At the top of a toy helicopter's mast a hub joins the shaft to two things that rock on it: the blade grip and a stabilizer bar. Heights count from the grip's rocking axis: the 1.3 mm knurled shaft enters from below and ends at 7.5, with a ring groove at 6.2 (0.6 wide, 1.05 mm across its bottom); the grip, whose two halves close round the hub from above and below, offers two bearings from 3.1 to 4.85 mm off the mast, 1.6 mm wide and high, round above and flat below, in a window 5.7 mm wide and 4.7 mm at its narrowest; the bar's ring, 6.4 mm in bore, tilts on two 0.8 mm steel pins, 3 mm long and reaching 4.5 mm off the mast, at height 10. Seen from above, the grip's axis stands 40° clockwise of the pins' axis, and the bar's stops expect a round column of 3.4 mm there. Loads are 4.1 mN m at full power, 19.6 mN m when a blade is caught and the motor stalls, 0.2 N of lift and a 3 N sideways knock at 18.7; 200,000 a year.

Torque, lift and two pivots meet here, so everything grows from one acetal column, which slides well in the grip's bearings. It is 3.4 mm across, as the bar's stops need, and swells to 3.8 mm where the trunnions join it.

The trunnions are moulded on: 1.5 mm in the 1.6 mm bearings, with rounded tips 4.75 mm off the mast. The shaft is pressed into a 1.25 mm bore from height 0 to a flat seat at 7.5, so the press has a definite end. Below that the bore widens and guides the shaft in. Over the pressed 7.5 mm a caught blade's 19.6 mN m shears the acetal round the knurl at only 1 MPa, far below its strength.

Two 0.6 mm pins pass through a small boss at 6.2 into the shaft's groove and stop the hub from lifting off. Their holes are 0.5 mm square and those of the bar pins 0.7 mm, so only the flats crush and thin walls do not split. The bar pins sit above the shaft's end, in solid material, with 2.4 mm bosses for more grip. The closed, flat top at 11.9 takes the assembly press.

The model, in CadQuery:

```python
"""Upper hub."""

import cadquery as cq

shaft_fit = 0.05
crush = 0.1
shaft_d = 1.3
shaft_z = 21.3
shaft_l = 82.5
upper_z = 96.3
link_l = 10
bar_lead = 50
hub_d, upper_hub_d = 3.8, 3.4
upper_hub_span = (-9.8, 11.9)
upper_barrel = (-3.2, 2.6)
hub_boss_d, hub_boss_r = 2.4, 2.85
trunnion_d, trunnion_r = 1.5, 4
cross_pin_d = 0.6
cross_pin_z = 6.2
cross_mouth = (1.3, 0.4)
bar_pin_d, bar_pin_l, bar_pin_r = 0.8, 3, 1.5


def hub(hand, profile, boss_zs):
    """A hub about z, with the bar's pivot along x and the grip's trunnions at z = 0."""
    body = cq.Workplane("XZ").polyline(profile).close().revolve(360, (0, 0, 0), (0, 1, 0))
    trunnions = (
        cq.Workplane("YZ")
        .cylinder(2 * trunnion_r + trunnion_d, trunnion_d / 2)
        .edges("%CIRCLE")
        .fillet(trunnion_d / 2 - 0.05)
        .rotate((0, 0, 0), (0, 0, 1), hand * (90 - bar_lead))
    )
    bosses = (
        cq.Workplane("YZ")
        .pushPoints([(0, z) for z in boss_zs])
        .cylinder(2 * hub_boss_r, hub_boss_d / 2)
    )
    bar_pins = (
        cq.Workplane("XY", origin=(0, 0, link_l))
        .pushPoints([(side * (bar_pin_r + bar_pin_l / 2), 0) for side in (1, -1)])
        .box(bar_pin_l, bar_pin_d - crush, bar_pin_d - crush)
    )
    return body.union(trunnions).union(bosses).cut(bar_pins)


(bottom, top), (low, high) = upper_hub_span, upper_barrel
r, barrel, seat, press = upper_hub_d / 2, hub_d / 2, shaft_z + shaft_l - upper_z, (shaft_d - shaft_fit) / 2
upper = hub(
    -1,
    [(0, bottom), (r, bottom), (r, low - 1), (barrel, low), (barrel, high), (r, high + 1), (r, top - 0.2), (r - 0.2, top), (0, top)],
    [link_l, cross_pin_z],
)
bore = (
    cq.Workplane("XZ")
    .polyline([(0, bottom), (press + 0.25, bottom), (press + 0.17, -0.3), (press, 0), (press, seat), (0, seat)])
    .close()
    .revolve(360, (0, 0, 0), (0, 1, 0))
)
cross_pin = cq.Workplane("XY", origin=(0, 0, cross_pin_z)).box(2 * hub_boss_r, cross_pin_d - crush, cross_pin_d - crush)
upper = upper.cut(bore).cut(cross_pin)
for side in (1, -1):
    mouth = cq.Workplane("YZ", origin=(side * (hub_boss_r - cross_mouth[1] / 2), 0, cross_pin_z))
    upper = upper.cut(mouth.cylinder(cross_mouth[1], cross_mouth[0] / 2))

result = upper
```
